This is the front half of a robot torso's frame, 1,000 a year; a similar half stands behind, and together they carry two shoulder servos, each of 1.2 N m at stall, and a neck servo on the waist column. With z from the floor and y rearward from the waist axis, the shoulder servos' front faces lie at y = -12, with M2 threads at x = ±32 and ±44, z = 289 and 306, and plug sockets at x = ±38, z = 278.5; the 24 mm wide neck servo rests at z = 293, reaches forward to y = -16.7, and underneath has M2 threads at x = ±9, y = 6 and an 8 mm boss at y = -7. The column's top is at z = 171, with seats at y = -12 and screw holes at x = ±17, z = 178, and the front shell's four posts meet the frame at x = ±16, z = 205 and 255. Column and posts take 2.6 mm tapping screws.

Nearly all the interfaces lie in one plane, so a flat blank with a single bend does the job: 1.9 mm aluminium 5052-H32, cut by laser. At this volume that needs no tool of its own.

The plate is 46 mm wide at the column and 95 mm across the shoulders. A 29 mm gap, open at the top, lets the neck servo pass forward. Under it a 25 mm wide shelf is bent back to y = 10 to reach the two neck screws. An 8.4 mm slot in the shelf centres the boss.

If both arms stall the same way, 2.4 N m over two plates 25.9 mm apart puts 93 N into each. Beside the central window and the lower post screws, 22 × 1.9 = 42 mm² remain, so the stress is about 2 MPa. Two more windows leave the servos' plugs within reach.

The model, in build123d:

```python
"""Front frame plate."""

import math
from build123d import *

STOUT = 1.9
CUT_PLAY = 0.4
BOTH = (1, -1)
COLUMN_TOP = 171
SHOULDER_X, SHOULDER_Z = 75.5, 309
CAP_RIM_X = -17.5
PLATE_DEPTH = 4
NECK_Y = -7  # the neck axis lies so far ahead of the waist axis
SERVO_SIDE = 12
SERVO_FACE = 12.5
HORN_FACE = 16
IDLER_D = 8
FACE_HOLES, FACE_PITCH = (13, 27), 9  # M2, in both faces
SIDE_HOLES, SIDE_PITCH = (3, 20), 6
SOCKET_X = 30.5
PITCH_X = SHOULDER_X + CAP_RIM_X - PLATE_DEPTH - HORN_FACE  # middle of the pitch servo
NECK_HORN = 321.5
NECK_SHELF = NECK_HORN - HORN_FACE - SERVO_FACE
FRAME_OUTLINE = ((23, COLUMN_TOP, 2), (23, 252, 10), (47.5, 268, 6), (47.5, SHOULDER_Z + 2, 2), (14.5, SHOULDER_Z + 2, 2), (14.5, NECK_SHELF - 7, 0.8))
SHELF_HALF = 12.5
FRAME_FOOT = (17, 178)  # screws into the column: x, z
FRAME_SCREWS = [(x, z) for x in (-16, 16) for z in (205, 255)]
Z = Vector(0, 0, 1)
FRONT = Plane.XZ  # a sketch in x and z, drawn out toward -y


def tan(degrees):
    return math.tan(math.radians(degrees))


def mirrored(half):
    """A whole outline from its +x half, counter-clockwise."""
    return (*half, *((-x, *rest) for x, *rest in reversed(half) if x))


def rounded(corners, plane=Plane.XY, inset=0.0):
    """The face inside corners (u, v, radius), moved in by inset."""
    spots = [Vector(u, v) for u, v, _ in corners]
    hand = math.copysign(1, sum(a.cross(b).Z for a, b in zip(spots, spots[1:] + spots[:1])))
    ends, edges = [], []
    for k, (_, _, r) in enumerate(corners):
        back, on = (spots[k - 1] - spots[k]).normalized(), (spots[(k + 1) % len(spots)] - spots[k]).normalized()
        half, middle = math.radians(back.get_angle(on)) / 2, (back + on).normalized()
        convex = math.copysign(1, on.cross(back).Z) * hand
        tip = spots[k] + middle * (convex * inset / math.sin(half))
        r = max(r - convex * inset, 0.3) if r else 0
        ends.append((tip + back * (r / math.tan(half)), tip + middle * (r / math.sin(half) - r), tip + on * (r / math.tan(half))))
    for (a, m, b), (following, _, _) in zip(ends, ends[1:] + ends[:1]):
        if (a - b).length > 1e-6:
            edges.append(Edge.make_three_point_arc(*map(plane.from_local_coords, (a, m, b))))
        edges.append(Edge.make_line(plane.from_local_coords(b), plane.from_local_coords(following)))
    face = Face(Wire(edges))
    return face if face.normal_at().dot(plane.z_dir) > 0 else -face


def prism(corners, plane, start, end, inset=0.0, draft=0.0):
    """An outline drawn out from start to end along the plane's normal; draft narrows it toward end."""
    faces = [rounded(corners, plane.offset(h), inset + abs(h - start) * tan(draft)) for h in (start, end)]
    if draft:
        return Solid.make_loft([face.outer_wire() for face in faces], ruled=True)
    return Solid.extrude(faces[0], plane.z_dir * (end - start))


def rod(at, way, d, length, draft=0.0):
    """A round pin from a point; draft widens it on its way."""
    plane = Plane(at, z_dir=way)
    return Solid.make_cone(d / 2, d / 2 + length * tan(draft), length, plane) if draft else Solid.make_cylinder(d / 2, length, plane)


def bent(line, plane, half, t, radius=None):
    """Sheet that follows a line of square corners (u, v), with its thickness on the left, half wide to each side of the plane."""
    spots, radius = [Vector(*p) for p in line], radius or t
    ways = [(b - a).normalized() for a, b in zip(spots, spots[1:])]
    lefts = [Z.cross(way) * t for way in ways]
    shifts = [lefts[0], *(a + b for a, b in zip(lefts, lefts[1:])), lefts[-1]]
    turns = [0, *(round(a.cross(b).Z) for a, b in zip(ways, ways[1:])), 0]
    right = [(p.X, p.Y, turn and radius + t * (turn > 0)) for p, turn in zip(spots, turns)]
    left = [((p + s).X, (p + s).Y, turn and radius + t * (turn < 0)) for p, s, turn in zip(spots, shifts, turns)]
    return prism((*right, *reversed(left)), plane, -half, half)


def shelf_end(face):
    return NECK_Y + FACE_HOLES[face > 0] + 4


face = -1

y = face * (SERVO_SIDE + STOUT / 2) - STOUT / 2
with BuildPart() as plate:
    add(prism(mirrored(FRAME_OUTLINE), FRONT, -y - STOUT, -y))
    add(bent(((shelf_end(face), NECK_SHELF), (y, NECK_SHELF), (y, FRAME_OUTLINE[-1][1] - 1)), Plane.YZ, SHELF_HALF, STOUT))
    with BuildSketch(FRONT.offset(-y)):
        with Locations(*[(s * (PITCH_X + t * SIDE_PITCH), SHOULDER_Z - h) for s in BOTH for t in BOTH for h in SIDE_HOLES]):
            Circle((2 + CUT_PLAY) / 2)
        with Locations(*[(s * FRAME_FOOT[0], FRAME_FOOT[1]) for s in BOTH]):
            Circle((2.6 + CUT_PLAY) / 2)
        with Locations(*[(s * PITCH_X, SHOULDER_Z - SOCKET_X) for s in BOTH]):
            RectangleRounded(13, 12, 3)
        with Locations((0, 230)):
            RectangleRounded(18, 60, 6)
        with Locations(*FRAME_SCREWS):  # the front shell's screws, and their driver's way through the rear plate
            Circle((2.6 + CUT_PLAY) / 2 if face < 0 else 3)
    extrude(amount=-STOUT, mode=Mode.SUBTRACT)
    add([rod((s * FACE_PITCH, NECK_Y + FACE_HOLES[face > 0], NECK_SHELF), -Z, 2 + CUT_PLAY, STOUT) for s in BOTH], mode=Mode.SUBTRACT)
    if face < 0:  # the servo's idler boss centres in this slot
        add(prism(mirrored((((IDLER_D + CUT_PLAY) / 2, -20, 0), ((IDLER_D + CUT_PLAY) / 2, NECK_Y + (IDLER_D + CUT_PLAY) / 2, 3.9))), Plane.XY, FRAME_OUTLINE[-1][1], NECK_SHELF), mode=Mode.SUBTRACT)

result = plate.part
```
